The gear play of a small rotary actuator is set by the height of its top plate, which carries the output and its gear. This part fills the gap under that plate. The gap is 0.3 mm at nominal sizes, and fitters must be able to trim it in steps of 0.01 mm by exchanging the part.

From the output axis: the plate is a 62 mm disc with one flat 24.5 mm to the front and another 27 mm to the left. It sits in a 62.4 mm recess. A 42 mm spigot passes down through the middle, and four M3 screws clamp the plate at 22.95 mm left and right by 13.25 mm front and back. The plate must stay flat and square under 150 N sideways on a shaft whose tip is 35 mm above the recess floor. Each actuator takes one, 1,500 a year.

The clamped faces stay square only if they are supported all round, so this is one closed ring instead of separate washers under the screws. It is laser-cut from stainless 304 sheet. The sheet's own thickness sets the height, so grades differ only in the sheet they are cut from; 0.3 mm suits nominal sizes.

The outline follows the plate, flats included, but stays 0.2 mm inside it, so the edge neither shows nor catches the recess wall. The middle hole is 42.4 mm. That leaves the spigot free to centre the plate, with the shim playing no part in it. At the front flat the ring is narrowest, at 24.3 − 21.2 = 3.1 mm.

Four 3.4 mm holes pass the M3 screws.

The model, in CadQuery:

```python
"""Backlash shim."""

import math
import cadquery as cq

CLEAR = {2.5: 2.9, 3: 3.4}
SHIM_T, SHIM_PLAY = 0.3, 0.2
PLATE_D = 62
PLATE_FRONT = 24.5
PLATE_LEFT = 27
SPIGOT_D = 42
PLATE_M = 3
PLATE_PCD = 53
PLATE_ANGLE = 30
PLATE_HOLES = [(i * PLATE_PCD / 2 * math.cos(math.radians(PLATE_ANGLE)), j * PLATE_PCD / 2 * math.sin(math.radians(PLATE_ANGLE)))
               for i, j in ((1, 1), (-1, 1), (-1, -1), (1, -1))]

trim = (
    cq.Workplane("XY", origin=(SHIM_PLAY - PLATE_LEFT, SHIM_PLAY - PLATE_FRONT, 0))
    .rect(PLATE_D, PLATE_D, centered=False)
    .extrude(SHIM_T)
)

shim = (
    cq.Workplane("XY")
    .circle(PLATE_D / 2 - SHIM_PLAY)
    .extrude(SHIM_T)
    .intersect(trim)
    .faces(">Z").workplane(origin=(0, 0, SHIM_T))
    .hole(SPIGOT_D + 2 * SHIM_PLAY)
    .pushPoints(PLATE_HOLES)
    .hole(CLEAR[PLATE_M])
)

result = shim
```
